- A level platform inside a bench instrument. A linear stage hangs below it; electronics stand on top.
- Datum: x from the middle, y from the machine's front, z from the underside.
- Side frames: inner faces 480 mm apart. Pins at y 90 and 530 carry the underside; 5.5 mm holes at y 120, 315 and 510 lie 6 mm above it.
- Stage, M4: x ±25, y 92 and 452.
- Power supply, threaded M4 itself: 50 x 150 pattern about (130, 400).
- Boards on M3 standoffs: 140 x 100 about (-110, 400), and 90 x 70 about (135, 165).
- Height sensor, M12, looking down: (-45, 75).
- M3 cable ties below: (130, 520), (222, 440), (222, 290). Earth, M4: (205, 540).
- Load: a hand presses the stage's carrier with 100 N, 170 mm ahead of its front screws.
- Dry indoor air; 150 needed yearly.

The hand's 100 N pries on the stage: its front screws pull down with 100 x 530/360 = 147 N, midway between the frames. If only a 150 mm strip of 12 mm aluminium plate carries this over the 480 mm span, it sags about 0.23 mm at 5 MPa.

The edges settle the thickness too. M5 threads run into them from the side, and 12 mm leaves 3.5 mm of metal above and below each; 8 mm plate would leave 1.5 mm.

The plate is 480 x 504 mm, laser-cut, then drilled and tapped in a jig. It rests on the frames' pins while the six side screws go in, so nobody has to hold it in line. Stage, boards, ties and earth get threads in the plate. The supply has its own threads, so it gets 4.5 mm clearance holes and screws from below. The sensor looks through a 12.5 mm hole.

The part in CadQuery (millimetres):

```python
"""Deck."""

import cadquery as cq

WIDTH = 538
WALL = 4
BOSS_H = 15
FRAME_T = 10
DECK_T = 12
FRAME_X = WIDTH / 2 - WALL - BOSS_H
DECK_Y = (56, 560)
DECK_BOLTS = (120, 315, 510)
SADDLE_HOLES = (14, 25)
TRAVEL = {"Long": 350, "Cross": 220, "Short": 110, "Focus": 20}
BED_HOLES = {"Long": (-180, 180), "Cross": (-14, 14), "Short": (-14, 14), "Focus": (6, 34)}
TARGET_OUT = -78
TARGET_REACH = 175
DECK_EARTH = (205, 540)
SUPPLY_AT = (130, 400)
SUPPLY_HOLES = (25, 75)
BOARD_INSET = 5
PLATE_SENSOR = (-45, 75)
DECK_TIES = [(130, 520), (222, 440), (222, 290)]
BOARDS = {"Controller board": ((-110, 400), (150, 110)), "RF board": ((135, 165), (100, 80))}
PITCH = {3: 0.5, 4: 0.7, 5: 0.8, 6: 1, 8: 1.25}
CLEAR = {3: 3.4, 4: 4.5, 5: 5.5}


def four(a, b):
    return [(i * a, j * b) for i in (-1, 1) for j in (-1, 1)]


def board_holes(name):
    return four(*(side / 2 - BOARD_INSET for side in BOARDS[name][1]))


TARGET_BED_Y = TARGET_OUT + TARGET_REACH + TRAVEL["Long"] / 2
SUPPLY_SCREWS = [(SUPPLY_AT[0] + x, SUPPLY_AT[1] + y) for x, y in four(*SUPPLY_HOLES)]


def bed_holes(size, y0=0):
    return [(x, y0 + y) for x in (-SADDLE_HOLES[1], SADDLE_HOLES[1]) for y in BED_HOLES[size]]


def standoffs(name):
    return [(BOARDS[name][0][0] + x, BOARDS[name][0][1] + y) for x, y in board_holes(name)]


def tap(side, points, m, depth):
    """A blind thread, with its core hole three pitches deeper."""
    plane = cq.Workplane("YZ", origin=(side * half, 0, 0)).pushPoints(points)
    thread = plane.circle(m / 2).extrude(-side * depth)
    core = plane.circle((m - PITCH[m]) / 2).extrude(-side * (depth + 3 * PITCH[m]))
    return thread.union(core)


half = FRAME_X - FRAME_T
deck = (
    cq.Workplane("XY")
    .moveTo(0, sum(DECK_Y) / 2)
    .rect(2 * half, DECK_Y[1] - DECK_Y[0])
    .extrude(DECK_T)
    .faces(">Z")
    .workplane(origin=(0, 0, 0))
    .pushPoints(bed_holes("Long", TARGET_BED_Y) + [DECK_EARTH])
    .hole(4)
    .pushPoints(SUPPLY_SCREWS)
    .hole(CLEAR[4])
    .pushPoints([s for name in BOARDS for s in standoffs(name)] + DECK_TIES)
    .hole(3)
    .pushPoints([PLATE_SENSOR])
    .hole(12.5)
)
for s in (-1, 1):
    deck = deck.cut(tap(s, [(y, DECK_T / 2) for y in DECK_BOLTS], 5, 12))

result = deck
```
